- Job: a bed for the lower run of a cable chain and its supply lines, beside an overhead track.
- Datum: x from the chain's centre line, y from the track's middle.
- The chain's fixed end is 250 wide and 50 long. It stands at y = 150 and is held from below by four M6 screws on 224 × 28.
- The chain lies down as far as y = 775. The supply lines come in from y = −920.
- Two cross tubes, 50 wide, carry the trough from beneath at y = −386 and y = 874.
- Room: a moving riser passes at x = −165, a fixed leg stands at x = 150, a moving bracket's lower edge passes at x = −130, 65 above the cross tubes, and the booth's frames are at y = ±935.
- Contents weigh up to 15 kg a metre.
- Cables must not chafe where they leave.
- 300 a year.

A channel does both jobs here: its sides keep the chain in line and stiffen the floor. I cut it by laser from 3 mm S235 and bend it twice, 280 wide, 55 high and 1,840 long.

With its own 9 kg a metre it carries 236 N/m over a span of 1,260, so at most 47 N m. The section has 243,000 mm⁴. That gives about 9 MPa at the rims and 0.15 mm of sag, where a flat sheet of this thickness would sag by tens of millimetres.

Inside, 274 leaves the chain's 250 end 7 on one side and 17 on the other. Four 6.6 holes take its screws. The rims end 10 below the moving bracket. The trough is welded to the cross tubes. The router breaks the edges of the rims and of the floor's ends, where cables leave.

The model, in build123d:

```python
"""Cable trough. Here x runs from the track's middle, so the chain's centre line is at x = 505; z = 0 lies 150 above the trough's underside."""

import math
from build123d import *

def grid(along, across, middle=(0, 0)):
    return [(middle[0] + i * along / 2, middle[1] + j * across / 2) for i, j in ((1, 1), (-1, 1), (-1, -1), (1, -1))]


CLEAR = {3: 3.4, 4: 4.5, 5: 5.5, 6: 6.6, 8: 9, 10: 11, 12: 13.5, 16: 17.5, 20: 22}
BEAM_LONG = 1840
RANGE_TRACK = (-600, 450)
TROUGH_FROM, TROUGH_TO, TROUGH_UNDER, TROUGH_HIGH, TROUGH_SHEET = 370, 650, -150, 55, 3
CHAIN_AT = 505
CHAIN_BEND = 300
CHAIN_SCREWS = grid(224, 28)
DRIVER_AT = 225
DRIVER_TOP = TROUGH_UNDER + TROUGH_SHEET + 2 * CHAIN_BEND
CHAIN_ENDS = {"beam": Pos(CHAIN_AT, DRIVER_AT + sum(RANGE_TRACK) / 2, TROUGH_UNDER + TROUGH_SHEET), "carriage": Pos(CHAIN_AT, DRIVER_AT, DRIVER_TOP)}


def corners(points):
    """The outline with each chamfer written out as two corners."""
    out = []
    for before, p, after in zip(points[-1:] + points, points, points[1:] + points[:1]):
        if len(p) > 2 and p[2] < 0:
            out += [tuple(p[i] - p[2] * (q[i] - p[i]) / math.dist(p[:2], q[:2]) for i in (0, 1)) for q in (before, after)]
        else:
            out.append(p)
    return out


def outline(points, plane=Plane.XY):
    with BuildSketch(plane) as sketch:
        Polygon(*[p[:2] for p in corners(points)], align=None)
        for u, v, radius in (p for p in corners(points) if len(p) > 2):
            fillet(sketch.vertices().sort_by_distance((u, v, 0))[0], radius)
    return sketch.sketch


def rods(plane, at, d, start, end, mode=Mode.ADD):
    with Locations(*[plane.location * Pos(u, v, (start + end) / 2) for u, v in at]):
        Cylinder(d / 2, abs(end - start), mode=mode)


def strip(path, sheet, plane, bend=1):
    """The section of a sheet that lies to the left of a square-cornered path; each bend's inner radius is so many thicknesses."""
    ways = [(Vector(b) - Vector(a)).normalized() for a, b in zip(path, path[1:])]
    left = [Vector(-way.Y, way.X) * sheet for way in ways]
    shifts = [left[0], *(a + b for a, b in zip(left, left[1:])), left[-1]]
    inner = [(p[0] + s.X, p[1] + s.Y) for p, s in zip(path, shifts)]
    radii = [(bend + 1 if a.cross(b).Z > 0 else bend) * sheet for a, b in zip(ways, ways[1:])]
    return outline([path[0], *((*p, r) for p, r in zip(path[1:], radii)), path[-1], inner[-1], *[(*p, (2 * bend + 1) * sheet - r) for p, r in zip(inner[1:], radii)][::-1], inner[0]], plane)


rim = TROUGH_UNDER + TROUGH_HIGH
with BuildPart() as trough:
    extrude(strip([(TROUGH_FROM, rim), (TROUGH_FROM, TROUGH_UNDER), (TROUGH_TO, TROUGH_UNDER), (TROUGH_TO, rim)], TROUGH_SHEET, Plane.XZ), BEAM_LONG / 2, both=True)
    rods(Plane(CHAIN_ENDS["beam"]), CHAIN_SCREWS, CLEAR[6], -TROUGH_SHEET, 0, Mode.SUBTRACT)

result = trough.part
```
